We need the front half of an indoor robot's skirt, 30 a year. It is also the bumper: it slides 18 mm rearward on two guides.

Datum: floor under the drive axle; x right, y rearward, z up.

- Guide brackets: faces at x ±245.3, leaning in 1.1 degrees, M5 nuts at y −183 and −137, z 68.
- Base plate edge, the end stop: y −258.8 in the middle, bowed to a 1,000 mm radius, z 32 to 38.
- Switch plungers touch inside at x ±110, y −270.3, z 60.
- Rear skirt: starts at y −66, outside at x ±243.5 and z 255.5. Its top is notched for the name panel's recess: within x ±182 there is none ahead of y −31.
- Frame and cables rise within x ±144, forward to y −108.
- Body above: down to z 262.8.
- Three sensors, 9 × 17 upright, z 53: at x 0, and at x ±232, y −245, turned 43 degrees.
- Name panel: 312 wide, inner radius 165 about y −58, z 86, from 12 to 64 degrees up.

Load: 140 N rearward at z 80. Keep 25 off the floor.

At 30 a year a large, light shell suits vacuum-formed ABS, routed and painted. The wall is 3 mm nominal.

The flanks lean 1.1 degrees, to lie flat on the guide brackets. That is little draft, so the sheet is pre-stretched over a collapsible plug. The nose is bowed 20 mm over 200, like the base plate, and its inside starts 18 mm ahead of it. At the end of travel it therefore bears along the plate's edge, so the guides only have to resist the tilt.

The rear edge lies at y −52, which laps the rear skirt by 14 mm with 2.5 mm between the walls, except at the notch. There it ends its travel at y −34, 3 mm clear. The top opening is 296 wide and starts at y −128. After 18 mm of travel it is at −110, still 2 mm clear of the frame.

A recess 320 wide with a 165 mm radius floor seats the name panel. Four 6.5 mm holes give the M5 screws room for forming error.

The model, in CadQuery:

```python
"""Skirt hood."""

import math
import cadquery as cq

WALL = 3
DRAFT = 1.1  # flanks of skirt and torso
SKIRT_W, SKIRT_FOOT, SKIRT_TOP, FENDER_R = 498, 30, 261, 52
NOSE_Y, NOSE_R, BOW, BOW_X = -280, 160, 20, 200  # the nose falls back by BOW at BOW_X from the middle
TAIL_Y, TAIL_R = 280, 200
SKIRT_SEAM = -52
HOOD_TRAVEL = 18  # the hood is the front bumper: it slides back over the tail
SCOOP_Y, SCOOP_Z, SCOOP_R, SCOOP_W, SCOOP_SPLAY = -58, 86, 165, 320, 45
LEDGE_Z, LEDGE_SLOPE, SCOOP_ROOT_R, SCOOP_RIM_R = 102, 14, 3, 8
WELL_W, WELL_FRONT, WELL_REAR, WELL_R = 296, -110, 114, 15  # the frame's way through skirt and torso
RANGER_W, RANGER_H, SKIRT_RANGER_Z, CORNER_RANGER, CORNER_TURN = 9, 17, 53, (232, -245), 43
PLATE_TOP = 38
SLIDE_Y = -160
CARRIAGE = (27, 45.4, 13)
HOOD_ANGLE_FIX = (46, 17)
SHELL_CLEAR = {3: 3.8, 4: 5, 5: 6.5}  # in formed and printed shells
SIDES = (-1, 1)


def sin(degrees):
    return math.sin(math.radians(degrees))


def cos(degrees):
    return math.cos(math.radians(degrees))


def tan(degrees):
    return math.tan(math.radians(degrees))


ANGLE_X = SKIRT_W / 2 - WALL / cos(DRAFT) - (PLATE_TOP - SKIRT_FOOT) * tan(DRAFT)
HOOD_ANGLE_X = ANGLE_X - CARRIAGE[2] * tan(DRAFT)
SKIRT_RANGERS = [cq.Plane((0, NOSE_Y + 0.5, SKIRT_RANGER_Z), (1, 0, 0), (0, -1, 0))] + [
    cq.Plane(
        (s * CORNER_RANGER[0], CORNER_RANGER[1], SKIRT_RANGER_Z),
        (cos(CORNER_TURN), s * sin(CORNER_TURN), 0),
        (s * sin(CORNER_TURN), -cos(CORNER_TURN), 0),
    )
    for s in SIDES
]


def skirt_form(inset):
    """The skirt as a solid, inset from its outside: a bowed side profile between leaning flanks, with rolled fenders."""
    reach, lean = SKIRT_W / 2 + 5, tan(DRAFT)
    top = SKIRT_TOP - inset
    sections = []
    for x in (-reach, 0, reach):
        back = BOW * (x / BOW_X) ** 2 + inset - SKIRT_FOOT * lean
        nose, tail = NOSE_Y + back, TAIL_Y - back
        nose_top, tail_top = (nose + top * lean, top), (tail - top * lean, top)
        section = (
            cq.Sketch()
            .polygon([(nose, 0), (tail, 0), tail_top, nose_top, (nose, 0)])
            .vertices(cq.selectors.NearestToPointSelector((*tail_top, 0)))
            .fillet(TAIL_R - inset)
            .reset()
            .vertices(cq.selectors.NearestToPointSelector((*nose_top, 0)))
            .fillet(NOSE_R - inset)
            .reset()
        )
        sections.append(section.moved(cq.Location(cq.Vector(0, 0, x))))

    low, high = -10, SKIRT_TOP + 40
    half_low, half_high = [SKIRT_W / 2 - inset - (z - SKIRT_FOOT) * lean for z in (low, high)]
    flanks = (
        cq.Workplane("XZ")
        .polyline([(-half_low, low), (half_low, low), (half_high, high), (-half_high, high)])
        .close()
        .extrude(400, both=True)
    )
    return (
        cq.Workplane("YZ")
        .placeSketch(*sections)
        .loft()
        .intersect(flanks)
        .faces("<X or >X")
        .edges()
        .filter(lambda e: e.Center().z > 1)
        .fillet(FENDER_R - inset)
    )


def scoop(inset):
    """What the nose's recess takes away: a barrel with splayed sides above a sloping ledge."""
    r, half, deep = SCOOP_R - inset, SCOOP_W / 2 + inset * tan((90 - SCOOP_SPLAY) / 2), 90
    wide = half + deep * tan(SCOOP_SPLAY)
    ledge = cq.Plane((0, NOSE_Y, LEDGE_Z), (1, 0, 0), (0, -sin(LEDGE_SLOPE), cos(LEDGE_SLOPE)))
    above = cq.Workplane(ledge).workplane(offset=-inset).rect(1200, 1200).extrude(600)

    def is_root(edge):
        middle = edge.positionAt(0.5)
        return middle.y < SCOOP_Y and math.hypot(middle.y - SCOOP_Y, middle.z - SCOOP_Z) < r + deep - 1

    return (
        cq.Workplane("XY", origin=(0, SCOOP_Y, SCOOP_Z))
        .polyline([(-half, -r), (-wide, -r - deep), (wide, -r - deep), (half, -r)])
        .close()
        .revolve(120, (0, 0, 0), (-1, 0, 0))
        .intersect(above)
        .edges()
        .filter(is_root)
        .fillet(SCOOP_ROOT_R + inset)
    )


def hood_form(inset):
    """The front of the skirt as a solid, with the recess taken out and its rim rounded."""
    end = cq.Plane((0, SKIRT_SEAM + 8, SKIRT_TOP), (1, 0, 0), (0, -cos(4), -sin(4)))
    skirt = skirt_form(inset).intersect(cq.Workplane(end).rect(1200, 1200).extrude(600))
    recess = scoop(inset)
    old_edges = cq.Compound.makeCompound(skirt.edges().vals() + recess.edges().vals())

    def is_rim(edge):
        """The rim is where skirt and recess meet, away from the edges that either had before."""
        middle = edge.positionAt(0.5)
        if end.toLocalCoords(middle).z <= 1:
            return False
        return cq.Vertex.makeVertex(*middle.toTuple()).distance(old_edges) > 0.01

    return skirt.cut(recess).edges().filter(is_rim).fillet(SCOOP_RIM_R - inset)


def make_skirt_hood():
    hood = hood_form(0).cut(hood_form(WALL))
    hood = hood.intersect(
        cq.Workplane("XZ", origin=(0, SKIRT_SEAM, SKIRT_FOOT)).box(600, 300, 300, centered=(True, False, False))
    )

    well = (
        cq.Workplane("XY", origin=(0, (WELL_FRONT + WELL_REAR) / 2 - HOOD_TRAVEL, SKIRT_TOP))
        .rect(WELL_W, WELL_REAR - WELL_FRONT)
        .extrude(40, both=True)
        .edges("|Z")
        .fillet(WELL_R)
    )
    hood = hood.cut(well)

    for place in SKIRT_RANGERS:
        hood = hood.cut(cq.Workplane(place).slot2D(RANGER_H, RANGER_W, 90).extrude(8, both=True))

    for s in SIDES:
        nuts = cq.Plane(
            (s * (HOOD_ANGLE_X - HOOD_ANGLE_FIX[1] * tan(DRAFT)), SLIDE_Y, PLATE_TOP + CARRIAGE[2] + HOOD_ANGLE_FIX[1]),
            (0, 1, 0),
            (s * cos(DRAFT), 0, sin(DRAFT)),
        )
        screws = (
            cq.Workplane(nuts)
            .workplane(offset=WALL + 1)
            .pushPoints([(-HOOD_ANGLE_FIX[0] / 2, 0), (HOOD_ANGLE_FIX[0] / 2, 0)])
            .circle(SHELL_CLEAR[5] / 2)
            .extrude(-(WALL + 2))
        )
        hood = hood.cut(screws)
    return hood


result = make_skirt_hood()
```
